Under this plate a carriage turns about an underwater mast. Places are from the mast's axis. A 304 mm column passes through; its flange holds the deck by three pairs of the bearing's screws. Below hangs the slewing bearing's fixed ring, 330 by 430 mm, sixteen M12 on 375 mm from 20.25°. At 320 mm radius, its gear meets a drive at 9° (pilot 99.9 mm, base 256 mm, six M8 on 238 mm from 39°) and an encoder at 333° (pilot 91.9 mm, three M6 on 106 mm from 0°). Two sheave blocks stand at 267 mm, 102.3° and 297.7°, each on four M10, 200 by 50 mm, long side along 20°. Each pulls up with 17 kN at worst. A depth sensor takes M8 at 274 mm, 178.6° and 291 mm, 228.8°. A 770 mm skirt takes six M6 at 366 mm from 51°. Two a year.

Gear mesh decides how this plate is made. Both pinions must keep 320 mm from the bearing's centre, so the bearing's seat and the two pilot bores are milled in one set-up. Everything else is screwed on, because a weld would warp the seat.

The blank is 20 mm 304, laser-cut to the skirt's 770 mm. A round lobe of 134 mm radius carries the drive, whose base reaches past that edge. The bearing sits in a recess 2 mm deep and 430.1 mm wide, which centres its ring. A 306 mm bore clears the column.

The sheaves set the thickness. Each pulls about 80 mm outside the circle of the bearing's screws, which hold the deck down: 17 kN × 80 mm = 1,360 N m. The bearing's recess would leave 13 mm of a 15 mm plate there; over a 200 mm width, less two screw holes of 13.5 mm, that is about 280 MPa, a third past the yield of 210 MPa. Only a jam at the drive's peak does that, and the hoist's load pins must trip first. But a trip can fail or come late, so the plate is 20 mm, which leaves 18 mm at the recess and about 146 MPa in a jam; the normal 5.4 kN gives about 46 MPa. The extra 5 mm weighs 15 kg, which adds less than 0.1 kN to each sheave's pull.

It lies on the upper side, so that the bearing keeps its height. The column's designer is asked to weld the flange 5 mm higher and to cut the strip above it 5 mm shorter, and the drive's designer to make the shaft 5 mm longer, which keeps its pinion level with the gear. The bearing's M12 screws, 35 mm long and 50 mm at the flange, still hold at least 16 mm of thread. The holes for blocks, drive, sensors and skirt are tapped, so no nuts are needed.

CAD program (OpenSCAD, mm):

```openscad
// Deck. Nothing is welded to it. The seat that carries and centres the slewing bearing is cut in one set-up with the bores for both pinions.

$fn = 96;
FN_LARGE = 360;  // for the rim, the bore and the seat
eps = 0.1;

LEG_ANGLES = [200, 320, 80];
DRUM_D = 210;
ROPE_D = 8;
ROPE_R = (DRUM_D + ROPE_D) / 2;
SHEAVE_R = 73;
SHEAVE_Y = 265;
SHEAVE_FOOT_SCREWS = [200, 50];
SHEAVE_X = SHEAVE_R - ROPE_R;
DECK_D = 770;
DECK_T = 20;  // leaves 18 over the bearing's seat, for the pull of a jammed hoist
DECK_BORE = 306;
SKIRT_LUG_R = 366;
SKIRT_LUGS = 6;
SKIRT_LUG_ANGLE = 51;
SLEW_MODULE = 4;
SLEW_TEETH = 140;
SLEW_PINION_TEETH = 20;
SLEW_CENTRES = SLEW_MODULE * (SLEW_TEETH + SLEW_PINION_TEETH) / 2;
SLEW_BORE = 330;
SLEW_RACE_D = 430;
SLEW_SEAT = 2;
SLEW_INNER_PCD = 375;
SLEW_SCREWS = 16;
SLEW_MOTOR_ANGLE = 9;
SLEW_ENCODER_ANGLE = 333;
SLEW_BASE_D = 256;
SLEW_BASE_PCD = 238;
SLEW_BASE_SPIGOT = 100;
SLEW_ENCODER_SPIGOT = 92;
SLEW_ENCODER_PCD = 106;
DEPTH_ENCODER_AT = [255, 20];
DEPTH_ENCODER_FEET = [[0, -120], [0, 120]];
CLEAR_M12 = 13.5;
RUNNING = 0.1;

function at_angle(radius, angle) = radius * [cos(angle), sin(angle)];

function pitch_circle(d, count, start = 0) =
    [for (k = [0 : count - 1]) at_angle(d / 2, start + 360 * k / count)];

function corners(size) =
    [for (x = [-1, 1], y = [-1, 1]) [x * size[0] / 2, y * size[1] / 2]];

SLEW_MOTOR_AT = at_angle(SLEW_CENTRES, SLEW_MOTOR_ANGLE);
SLEW_ENCODER_AT = at_angle(SLEW_CENTRES, SLEW_ENCODER_ANGLE);
SLEW_INNER_HOLES = pitch_circle(SLEW_INNER_PCD, SLEW_SCREWS, SLEW_MOTOR_ANGLE + 180 / SLEW_SCREWS);
SLEW_BASE_HOLES = pitch_circle(SLEW_BASE_PCD, 6, SLEW_MOTOR_ANGLE + 30);
SLEW_ENCODER_HOLES = pitch_circle(SLEW_ENCODER_PCD, 3);
SLEW_SEAT_RING = [SLEW_BORE - 6, SLEW_RACE_D + RUNNING];
SKIRT_SPOTS = pitch_circle(2 * SKIRT_LUG_R, SKIRT_LUGS, SKIRT_LUG_ANGLE);

module holes(d, spots = [[0, 0]]) {
    for (spot = spots)
        translate(spot) circle(d = d);
}

module outline() {
    circle(d = DECK_D, $fn = FN_LARGE);
    translate(SLEW_MOTOR_AT) circle(r = SLEW_BASE_D / 2 + 6, $fn = FN_LARGE);
}

module plate() {
    difference() {
        outline();
        holes(DECK_BORE, $fn = FN_LARGE);
        holes(CLEAR_M12, SLEW_INNER_HOLES);

        // sheave feet
        rotate(LEG_ANGLES[0])
            for (side = [-1, 1])
                translate([SHEAVE_X, side * SHEAVE_Y])
                    holes(10, corners(SHEAVE_FOOT_SCREWS));

        // slewing motor
        translate(SLEW_MOTOR_AT) {
            holes(SLEW_BASE_SPIGOT);
            holes(8, SLEW_BASE_HOLES);
        }

        // depth encoder
        rotate(LEG_ANGLES[0])
            translate(DEPTH_ENCODER_AT)
                holes(8, DEPTH_ENCODER_FEET);

        // slewing encoder
        translate(SLEW_ENCODER_AT) {
            holes(SLEW_ENCODER_SPIGOT);
            holes(6, SLEW_ENCODER_HOLES);
        }

        holes(6, SKIRT_SPOTS);
    }
}

module seat() {
    translate([0, 0, -eps])
        linear_extrude(SLEW_SEAT + eps)
            difference() {
                circle(d = SLEW_SEAT_RING[1], $fn = FN_LARGE);
                circle(d = SLEW_SEAT_RING[0], $fn = FN_LARGE);
            }
}

difference() {
    linear_extrude(DECK_T) plate();
    seat();
}
```
